- Leads the air from a robot vacuum's filter to the inlet of its fan, without leaks.
- Datum: robot's centre on the floor; x right, y forward, z up.
- Bin's rear wall: y -87 at its top, z 72, leaning 0.6° forward toward its foot, as moulded. Filter window: 140 mm wide, z 33 to 65, centred on x 0. The bin lifts out upward past this part.
- Between them: a foam gasket, 3.5 mm thick when free, 5 mm wide round the window.
- Fan: 65 mm across at (24, -133), top at z 55.5. Its 30 mm inlet faces up, under a foam ring 3.5 mm thick when free. Round its foot the chassis has a ring, 70.6 mm across and up to z 27.5.
- Deck above: z 74.
- Chassis posts for 2.9 mm screws, tops at z 69: (-12, -154), (±83, -100). Stops at x ±66, up to z 40, can back it at y -100.
- Up to 8,000 Pa below the room's pressure; fine dust. 100,000 a year.

Bin and fan leave only 13.5 mm between them, so the air rises behind the filter in a flat plenum and crosses to the fan above it.

The plenum is 10.3 mm deep outside and spans the whole window. From it a channel, 40 × 11 mm inside, runs over the fan and ends above the 30 mm inlet. Its underside at z 58 squeezes the foam ring from 3.5 to 2.5 mm.

The part is an open ABS tray with 1.8 mm walls, moulded from above, with one slide for the window and the gasket's seat. A 0.4 mm ridge round its rim melts when a lid is welded on, which seals better than screws. The seat leans as the bin's wall does, 2.4 mm behind it, so the gasket is squeezed evenly.

Suction bends the plenum's back over a height of 41 mm: 0.75 × 0.008 × (41/1.8)² = 3.1 MPa. Three ears, 2 mm thick, rest on the posts.

The ring round the fan's foot reaches 1.8 mm under the plenum, up to z 27.5. With the plenum's floor at that height too, a tray moulded slightly too deep would stand on the ring, with its ears off the posts. So the floor's underside is at z 28, level with the foot of the gasket's seat, which leaves a gap of 0.5 mm.

The part in CadQuery (millimetres):

```python
"""Duct."""

import math
import cadquery as cq

SIDES = (1, -1)  # right, left
DRAFT = 0.6
SLOPE = math.tan(math.radians(DRAFT))
CLEAR = 3.2
EAR = 2  # thickness of the lugs that screws hold down


def pairs(*spots):
    """Each spot on the right, then on the left."""
    return [(side * x, y) for x, y in spots for side in SIDES]


def polar(radius, angle, centre=(0, 0)):
    return centre[0] + radius * math.cos(math.radians(angle)), centre[1] + radius * math.sin(math.radians(angle))


BIN_Y = (-87, -29)
BIN_TOP = 72
FILTER_WIDTH = 140
FILTER_Z = (33, 65)
GASKET_GAP = 2.4
DIRECTOR = 0.4
FAN_AT = (24, -133)
FAN_INLET_R = 15
DUCT_FACE, DUCT_BACK, DUCT_Z, DUCT_TOP, DUCT_R = -89.7, -100, 58, 71, 22
DUCT_POSTS = [(-12, -154), *pairs((83, -100))]


def lobe(start, r0, end, r1, z):
    """Two circles and the tangents between them."""
    way = math.degrees(math.atan2(end[1] - start[1], end[0] - start[0]))
    spread = math.degrees(math.acos((r0 - r1) / math.dist(start, end)))
    return (
        cq.Workplane("XY", origin=(0, 0, z))
        .moveTo(*polar(r1, way - spread, end))
        .threePointArc(polar(r1, way, end), polar(r1, way + spread, end))
        .lineTo(*polar(r0, way + spread, start))
        .threePointArc(polar(r0, way + 180, start), polar(r0, way - spread, start))
        .close()
    )


def duct(inset, start, plenum_end, channel_end, draft=DRAFT):
    """Plenum behind the filter, and the channel that leads over the fan."""
    half = FILTER_WIDTH / 2 + 6 - inset
    plenum = (
        cq.Workplane("XY", origin=(0, (DUCT_FACE + DUCT_BACK) / 2, start))
        .rect(2 * half, DUCT_FACE - DUCT_BACK - 2 * inset)
        .extrude(plenum_end - start, taper=draft)
    )
    r = DUCT_R - inset
    length = DUCT_BACK + 4 - FAN_AT[1]
    channel = (
        cq.Workplane("XY", origin=(*FAN_AT, start))
        .moveTo(-r, 0)
        .threePointArc((0, -r), (r, 0))
        .lineTo(r, length)
        .lineTo(-r, length)
        .close()
        .extrude(channel_end - start, taper=draft)
    )
    return plenum.union(channel)


GASKET = (FILTER_WIDTH, FILTER_Z[1] - FILTER_Z[0], 5, 3.5)  # window, rim and thickness


def gasket_y(z):
    """The gasket's seat on the duct leans as the bin's wall does."""
    return BIN_Y[0] - GASKET_GAP + (BIN_TOP - z) * SLOPE


def gasket_seat():
    foot = FILTER_Z[0] - GASKET[2]
    return (
        cq.Workplane("YZ")
        .polyline([
            (DUCT_FACE - 1, foot),
            (gasket_y(foot), foot),
            (gasket_y(DUCT_TOP), DUCT_TOP),
            (DUCT_FACE - 1, DUCT_TOP),
        ])
        .close()
        .extrude(FILTER_WIDTH / 2 + GASKET[2], both=True)
    )


def director():
    """The ridge that an ultrasonic weld melts, drawn as it is moulded."""
    tip = DUCT_TOP + DIRECTOR
    lean = DIRECTOR * math.tan(math.radians(35))
    inside = duct(1.3 - lean, tip, DUCT_TOP, DUCT_TOP, 35)
    return duct(0.5, DUCT_TOP, tip, tip, 35).cut(inside)


part = duct(0, DUCT_TOP, FILTER_Z[0] - 5, DUCT_Z)  # 0.5 mm above the ring round the fan's foot
part = part.union(gasket_seat())
for spot, root in zip(DUCT_POSTS, ((FAN_AT[0] - 15, FAN_AT[1] - 9), *pairs((FILTER_WIDTH / 2 + 2, (DUCT_FACE + DUCT_BACK) / 2)))):
    part = part.union(lobe(spot, 4.2, root, 5, DUCT_TOP - EAR).moveTo(*spot).circle(CLEAR / 2).extrude(EAR))
part = part.cut(duct(1.8, DUCT_TOP, FILTER_Z[0] - 3, DUCT_Z + 2))

fan_inlet = cq.Workplane("XY", origin=(*FAN_AT, DUCT_Z)).circle(FAN_INLET_R).extrude(2)
filter_window = (
    cq.Workplane("XZ", origin=(0, BIN_Y[0], sum(FILTER_Z) / 2))
    .rect(FILTER_WIDTH, FILTER_Z[1] - FILTER_Z[0])
    .extrude(BIN_Y[0] - DUCT_FACE + 3)
    .edges("|Y")
    .fillet(2)
)
part = part.cut(fan_inlet).cut(filter_window)

result = part.union(director())
```
